Design the crank of a small cycloidal reducer, 40 a year. It sits on a stepper's 5 mm shaft, which stands 24 mm out of the motor's flange and has a flat 0.5 mm deep on its last 15 mm. Heights count from that flange, whose pilot is 2 mm high. The crank swings two discs on 12 x 21 x 5 mm bearings at 15.1 to 20.1 and 23.9 to 28.9 mm, each 1.2 mm off centre and half a turn apart. Its free end runs on centre in an 8 x 16 x 5 mm bearing at 29.5 to 34.5 mm. The motor gives 0.42 N m at up to 180 rpm. Discs and end bearing are fitted after the crank is on the motor; a 22.2 mm bore surrounds its foot.

The shaft's flat decides the material. 0.42 N m at 1.5 mm, half the flat's width, is 280 N on a narrow edge, which would crush a plastic bore in time, and at the thinnest place only 2.1 mm is left round the shaft. Free-cutting steel turns easily, in four set-ups for the three axes and the bore.

A 15 mm collar between the cams stops both disc bearings. The rear cam is 12.006 mm, so its bearing is pressed on beforehand. The front cam and the nose are 0.01 mm under size, because their bearings must slide on later. Below the rear cam the foot is relieved to 11.6 mm, and it starts 3 mm above the flange, clear of the pilot.

An M4 set screw bears on the flat at 12 mm, wholly over it. It enters from the side to which the foot is offset, where the steel is 4.5 mm thick instead of 2.1, and a 5 mm screw ends flush.

The part in FreeCAD (millimetres):

```python
"""Small eccentric."""

import math
import FreeCAD as App
import Part
from FreeCAD import Vector

X = Vector(1, 0, 0)
Z = Vector(0, 0, 1)

STEEL_PRESS = 0.006
STEEL_SLIDE = 0.01
LEAD = 0.5  # lead-in chamfer of seats and spigots
SET_SCREW = 4
BEARINGS = {  # bore, outside, width, grams
    "688": (8, 16, 5, 4), "6801": (12, 21, 5, 6)}


class NEMA17:
    """A NEMA frame: the flange lies on z = 0 and the shaft points up. Here its flat is turned to +x, under the set screw."""
    shaft = 5
    reach = 24


FLAT_LENGTH = 15
DISC_GAP = 1
ECCENTRIC_FOOT, FOOT_RELIEF, NOSE_SHOULDER, CAM_LEAD = 3, 0.2, 0.4, 0.3
NOSE_BEARING = "688"


class SMALL:
    """What turns in a reducer. Heights are from the motor's flange."""
    cam_bearing = "6801"
    throw = 1.2
    collar = 15
    ring = (13, 31)
    shoulder = 1.5
    lip = 1.4


def turned(profile, x=0):
    """A profile of (radius, z) revolved about the vertical axis at x."""
    points = [Vector(x + r, 0, z) for r, z in profile]
    face = Part.Face(Part.makePolygon(points + points[:1]))
    return face.revolve(Vector(x, 0, 0), Z, 360)


def middle(core):
    return sum(core.ring) / 2


def collar_face(core, side):
    return middle(core) + side * (DISC_GAP / 2 + core.lip)


def eccentric_profiles(core):
    """Nose, front cam and rear cam: the x of each one's axis, and its (radius, z) from the free end to the shoulder.
    Only the rear cam's bearing is pressed on, before the eccentric meets the motor; the other two slide on."""
    (cam, _, width, _), (nose, _, nose_width, _) = BEARINGS[core.cam_bearing], BEARINGS[NOSE_BEARING]
    tight, easy, foot = (cam + STEEL_PRESS) / 2, (cam - STEEL_SLIDE) / 2, cam / 2 - FOOT_RELIEF
    nose, neck = (nose - STEEL_SLIDE) / 2, nose / 2 + NOSE_SHOULDER
    rear, front, root = collar_face(core, -1), collar_face(core, 1), core.ring[1] - core.shoulder
    tip = root + nose_width
    return [(0, [(nose - LEAD, tip), (nose, tip - LEAD), (nose, root), (neck, root), (neck, front + width)]),
            (-core.throw, [(easy - CAM_LEAD, front + width), (easy, front + width - CAM_LEAD), (easy, front)]),
            (core.throw, [(foot - LEAD, ECCENTRIC_FOOT), (foot, ECCENTRIC_FOOT + LEAD), (foot, rear - width - LEAD), (tight, rear - width),
                          (tight, rear)])]


def set_screw_height(motor):
    """The whole screw lies over the shaft's flat, 1 clear of its end."""
    return motor.reach - FLAT_LENGTH + SET_SCREW / 2 + 1


core = SMALL
motor = NEMA17

radius, depth = motor.shaft / 2, motor.reach + 1
rear, front = collar_face(core, -1), collar_face(core, 1)
shaft = Part.makeCylinder(core.collar / 2, front - rear, Vector(0, 0, rear), Z)
for x, profile in eccentric_profiles(core):
    shaft = shaft.fuse(turned([(0, profile[0][1]), *profile, (0, profile[-1][1])], x))
shaft = shaft.removeSplitter()
shaft = shaft.cut(turned([(0, 0), (radius, 0), (radius, depth), (0, depth + radius * math.tan(math.radians(20)))]))
shaft = shaft.cut(Part.makeCylinder(SET_SCREW / 2, core.collar, Vector(0, 0, set_screw_height(motor)), X))

result = shaft
Part.show(result)
```
